20,000 a year of a cover that shuts the underside of a small servo, keeps its circuit board in place and anchors its lead. Heights count from the servo's nominal underside, X from its middle towards the lead. The bay leaves room down to −4.

The case above is 40 × 20 mm, with its seam at 5 and a 37.6 × 18 mm rebate, 2 mm deep. At X 10.2 the 17 mm motor comes down into that rebate to 5.4. The board is 15.8 mm wide and runs from X −15.1 to 14.5. Its underside is at 4.4; it may be touched only at X −13.6 and 12.9, Y ±7.1, on 1.3 × 2.4 mm. Cores 1.3 mm thick run beneath it.

Four M2 pan-head screws, heads 3 × 0.9 mm, enter on 35 × 15 mm and seat at height 1; nothing may stand proud. The lead's rubber sleeve leaves at X 20 with a neck 5.3 mm wide, from height 1.8 to the seam, and a flange 7.2 mm wide, its outer face at X 17.9. Tugs on the lead end there.

The cover has to locate on the case, back the board and hold the lead, all at low load. A moulding in PA6-GF30 does this in one piece, with a 1.3 mm floor and 0.5° of draft.

A lip 0.8 mm high enters the rebate with 0.1 mm of play a side. It is interrupted for 7 mm beside the motor, where the can would hit it, and also at the screws and the lead.

Four posts rise to the free spots on the board. Each ends in a 0.6 mm pip that stands 0.04 mm too high and crushes, so a board of nominal thickness sits without rattle and a slightly thicker one still fits.

The screw heads sink into pockets 1 mm deep that open through the corners. The end wall is 2.1 mm thick at the seam, and its notch, 5.4 mm wide, lets the sleeve's neck drop in while the flange stays behind it.

The part in CadQuery (millimetres):

```python
"""Bottom cover."""

import math

import cadquery as cq

LENGTH = 40
WIDTH = 20
CORNER_R = 1
LOWER_SEAM = 5
DRAFT = 0.5  # on the walls of the moulded covers
HEAD_POCKET_D, HEAD_POCKET_H, CORNER_GAP = 3.2, 1, 2.6
OUTPUT_X = -9.2
OUTPUT_CENTRES = 10.8
MOTOR_CENTRES = 8.6
CENTRE_X = OUTPUT_X + OUTPUT_CENTRES
MOTOR_X = CENTRE_X + MOTOR_CENTRES
ROOM_L = 37.6
ROOM_W = 18
SLIP, PILOT_PLAY = 0.05, 0.1  # play on each side: of the lead's neck in its notch; of the lip in the rebate
LEAD_IN = 0.3
CASE_SCREWS = (35, 15)
CASE_HOLE_D = 2.2
CASE_BOSS_R = 2.1
FLOOR_T = 1.3
LIP_T = 0.8
LIP_H = 0.8
LIP_GAP = 7
BOARD_POST_X, BOARD_POST_Y, BOARD_POST, BOARD_PIP = (-13.6, 12.9), 7.1, (1.3, 2.4), (0.6, 0.25)
DECK_Z = 25.4
CRUSH = 0.04  # how far a pip is squeezed by the board
MOTOR_L = 20
BOARD_T = 1
RELIEF_NECK_W, RELIEF_SILL, RELIEF_FLANGE = 5.3, 1.8, (7.2, 1)  # in the wall and behind it
BOARD_Z = DECK_Z - MOTOR_L - BOARD_T  # it lies on the motor's brush cap
TRAY_L, TRAY_W = ROOM_L - 2 * (PILOT_PLAY + LIP_T), ROOM_W - 2 * (PILOT_PLAY + LIP_T)
CORNERS = [(sx * CASE_SCREWS[0] / 2, sy * CASE_SCREWS[1] / 2) for sx in (-1, 1) for sy in (-1, 1)]


def level(z):
    return cq.Workplane("XY", origin=(0, 0, z))


def corner_blocks(radius):
    """Four blocks that reach from outside the corners to this far round the case screws."""
    side = 10
    pitches = [pitch + side - 2 * radius for pitch in CASE_SCREWS]
    return level(LOWER_SEAM).rarray(*pitches, 2, 2).rect(side, side).extrude(LIP_H)


def room(length, width, mouth_z, floor_z):
    """The inside of a cover between its four screw bosses, drafted from the mouth."""
    a, b = length / 2, width / 2
    x, y = CASE_SCREWS[0] / 2, CASE_SCREWS[1] / 2
    r = CASE_BOSS_R
    k = r * math.sqrt(0.5)
    return (
        level(mouth_z)
        .moveTo(a, r - y)
        .lineTo(a, y - r)
        .lineTo(x, y - r)
        .threePointArc((x - k, y - k), (x - r, y))
        .lineTo(x - r, b)
        .lineTo(r - x, b)
        .lineTo(r - x, y)
        .threePointArc((k - x, y - k), (-x, y - r))
        .lineTo(-a, y - r)
        .lineTo(-a, r - y)
        .lineTo(-x, r - y)
        .threePointArc((k - x, k - y), (r - x, -y))
        .lineTo(r - x, -b)
        .lineTo(x - r, -b)
        .lineTo(x - r, -y)
        .threePointArc((x - k, k - y), (x, r - y))
        .close()
        .extrude(floor_z - mouth_z, taper=DRAFT)
    )


outline = cq.Sketch().rect(LENGTH, WIDTH).vertices().fillet(CORNER_R).reset()
cover = level(LOWER_SEAM).placeSketch(outline).extrude(-LOWER_SEAM, taper=DRAFT)
cover = cover.cut(room(TRAY_L, TRAY_W, LOWER_SEAM, FLOOR_T))

# The lip that pilots in the middle case, open at the screws, at the strain relief and beside the motor
lip = (
    level(LOWER_SEAM)
    .rect(ROOM_L - 2 * PILOT_PLAY, ROOM_W - 2 * PILOT_PLAY)
    .extrude(LIP_H)
    .faces(">Z")
    .edges()
    .chamfer(LEAD_IN)
    .cut(level(LOWER_SEAM).rect(TRAY_L, TRAY_W).extrude(LIP_H))
    .cut(corner_blocks(CASE_HOLE_D / 2 + 0.2))
    .cut(level(LOWER_SEAM).center(LENGTH / 2, 0).rect(LENGTH / 2, RELIEF_FLANGE[0] + 1.4).extrude(LIP_H))
    .cut(level(LOWER_SEAM).center(MOTOR_X, 0).rect(LIP_GAP, WIDTH).extrude(LIP_H))
)
cover = cover.union(lip)

# Posts back the board and keep it on the motor; their pips crush to suit its thickness
posts, post_top = [(x, side * BOARD_POST_Y) for x in BOARD_POST_X for side in (-1, 1)], BOARD_Z + CRUSH - BOARD_PIP[1]
cover = cover.union(level(FLOOR_T).pushPoints(posts).rect(*BOARD_POST).extrude(post_top - FLOOR_T, taper=DRAFT))
for x, y in posts:
    pip = cq.Solid.makeCone(BOARD_PIP[0] / 2, BOARD_PIP[0] / 4, BOARD_PIP[1], pnt=cq.Vector(x, y, post_top))
    cover = cover.union(cq.Workplane(obj=pip))

# The screw heads sit in pockets that open through the corners
for x, y in CORNERS:
    pocket = level(0).center(x, y).circle(HEAD_POCKET_D / 2).extrude(HEAD_POCKET_H)
    gap = (
        level(0)
        .center(x + 2 * x / abs(x), y + 2 * y / abs(y))
        .slot2D(4 * math.sqrt(2) + CORNER_GAP, CORNER_GAP, 45 if x * y > 0 else -45)
        .extrude(HEAD_POCKET_H)
    )
    hole = cq.Solid.makeCone(
        CASE_HOLE_D / 2, CASE_HOLE_D / 2 + 0.05, LOWER_SEAM - HEAD_POCKET_H, pnt=cq.Vector(x, y, HEAD_POCKET_H)
    )
    cover = cover.cut(pocket).cut(gap).cut(cq.Workplane(obj=hole))

# The notch of the strain relief
notch_w, notch_h = RELIEF_NECK_W + 2 * SLIP, LOWER_SEAM - RELIEF_SILL
sill_w = notch_w - 2 * notch_h * math.tan(math.radians(DRAFT))
notch = (
    cq.Workplane("YZ", origin=(LENGTH / 2, 0, LOWER_SEAM))
    .polyline([(-notch_w / 2, 0), (-sill_w / 2, -notch_h), (sill_w / 2, -notch_h), (notch_w / 2, 0)])
    .close()
    .extrude(-(LENGTH - TRAY_L) / 2 - 0.5)
)
cover = cover.cut(notch)

result = cover
```
